After scoring, a tile cutter breaks the tile with a foot that hangs from its lever and presses on both sides of the score, while a ridge holds the tile up from below. The hinge is a 7 mm shoulder screw in a slot 5.1 mm wide, open for 9 mm above the hinge. With the lever at rest the hinge is 24.9 mm above the soft pads, and the foot should lie on them; the pads reach from 7.5 to 51.5 mm each side of the score. In use the hinge stands 10 mm inside the tile's end, and the foot must lie flat on tile 5 to 12 mm thick, whatever the lever's angle. The lever pushes down with up to 1,010 N. Yearly need: 50,000.

The foot has to swing freely and spread one central push to two points. It is an A380 die casting with one outline along the pull, drilled for its hinge, tumbled and coated.

A 4 mm tongue hangs loosely in the slot and rises 6 mm above the hinge. Its 7.2 mm hole lets the foot settle flat on any thickness. Two wings span 54 mm and end in soles 5 mm wide, well over the pads. Between them the underside rises in a shallow V, 4 mm at the middle, so the foot stays off the score while the sides of the tile sink.

The wings thicken from 5 mm at the tips to about 8 mm at the tongue, where 505 N x 22.5 mm gives roughly 70 MPa. The foot is 15 mm long, which keeps it on the tile with the hinge 10 mm from the end.

CAD program (OpenSCAD, mm):

```openscad
// Breaker foot. Origin midway between the soles of the wing tips; the tongue points to +y.

$fn = 96;

DECK_Z = 15;
RIDGE_H = 3;
PAD_T = RIDGE_H;
RAIL_H = 51;
PIVOT_DROP = 15;
LEVER_ANGLE = 11.5;
FOOT_AT = [-38, -16];
FOOT_L = 15;
FOOT_SPAN = 54;
TIP_H = 5;
WING_H = 12;
TONGUE_UP = 6;
TONGUE_T = 4;
FOOT_VEE = 4;
TIP_W = 5;
FOOT_HOLE = 7.2;
RAIL_Z = DECK_Z + RAIL_H;
PIVOT_Z = RAIL_Z - PIVOT_DROP;
HINGE_Z = PIVOT_Z - FOOT_AT[0] * sin(LEVER_ANGLE) + FOOT_AT[1] * cos(LEVER_ANGLE);
FOOT_DROP = HINGE_Z - DECK_Z - PAD_T;
machined = true;

TAPER = 2;
TIP_R = 2;
ROOT_R = 3;
TOP_R = 3;
eps = 0.1;

tip = FOOT_SPAN / 2;
top = FOOT_DROP + TONGUE_UP;

// corners as [x, y, fillet radius], counterclockwise
half = [
    [tip - TIP_W, 0, TIP_R],
    [tip, 0, TIP_R],
    [tip, TIP_H, TIP_R],
    [TONGUE_T / 2, WING_H, ROOT_R],
    [TONGUE_T / 2, top, 0]
];
end = concat(
    [[0, FOOT_VEE, TIP_R]],
    half,
    [for (i = [len(half) - 1 : -1 : 0]) [-half[i][0], half[i][1], half[i][2]]]
);

function xy(p) = [p[0], p[1]];
function normal(a) = [-sin(a), cos(a)];

// outline with rounded corners, all sides moved inwards by inset
function outline(corners, inset) = [
    for (i = [0 : len(corners) - 1])
        let (
            n = len(corners),
            p = xy(corners[i]),
            r = corners[i][2],
            u = p - xy(corners[(i + n - 1) % n]),
            v = xy(corners[(i + 1) % n]) - p,
            heading = atan2(u[1], u[0]),
            turn = atan2(cross(u, v), u * v),
            miter = normal(heading + turn / 2) / cos(turn / 2),
            bend = r == 0 ? 0 : sign(turn) * r - inset,
            centre = p + (inset + bend) * miter,
            steps = r == 0 ? 0 : ceil(abs(turn) / 360 * $fn)
        )
        for (k = [0 : steps])
            centre - bend * normal(heading + turn * k / max(steps, 1))
];

// extrusion that is widest at z = 0 and narrows towards both ends
module tapered(corners, length, taper) {
    h = length / 2;
    middle = outline(corners, 0);
    cap = outline(corners, h * tan(taper));
    n = len(middle);
    polyhedron(
        points = concat(
            [for (p = cap) [p[0], p[1], -h]],
            [for (p = middle) [p[0], p[1], 0]],
            [for (p = cap) [p[0], p[1], h]]
        ),
        faces = concat(
            [[for (i = [0 : n - 1]) i]],
            [for (level = [0, n], i = [0 : n - 1])
                [level + i, level + n + i, level + n + (i + 1) % n]],
            [for (level = [0, n], i = [0 : n - 1])
                [level + i, level + n + (i + 1) % n, level + (i + 1) % n]],
            [[for (i = [n - 1 : -1 : 0]) 2 * n + i]]
        ),
        convexity = 6
    );
}

// waste outside the fillet between the tongue's top and its +z end
module top_fillet() {
    z = FOOT_L / 2 - TOP_R;
    y = top - z * tan(TAPER) - TOP_R / cos(TAPER);
    steps = 24;
    rotate([90, 0, 90])
        linear_extrude(TONGUE_T + 2 * eps, center = true)
            polygon(concat(
                [for (i = [0 : steps])
                    let (a = TAPER + (90 - TAPER) * i / steps)
                    [y + TOP_R * cos(a), z + TOP_R * sin(a)]],
                [
                    [y, FOOT_L / 2 + eps],
                    [top + eps, FOOT_L / 2 + eps],
                    [top + eps, z + TOP_R * sin(TAPER)]
                ]
            ));
}

module foot() {
    difference() {
        tapered(end, FOOT_L, TAPER);
        for (m = [0, 1])
            mirror([0, 0, m])
                top_fillet();
        if (machined)
            translate([0, FOOT_DROP, 0])
                rotate([0, 90, 0])
                    cylinder(d = FOOT_HOLE, h = 2 * TONGUE_T, center = true);
    }
}

foot();
```
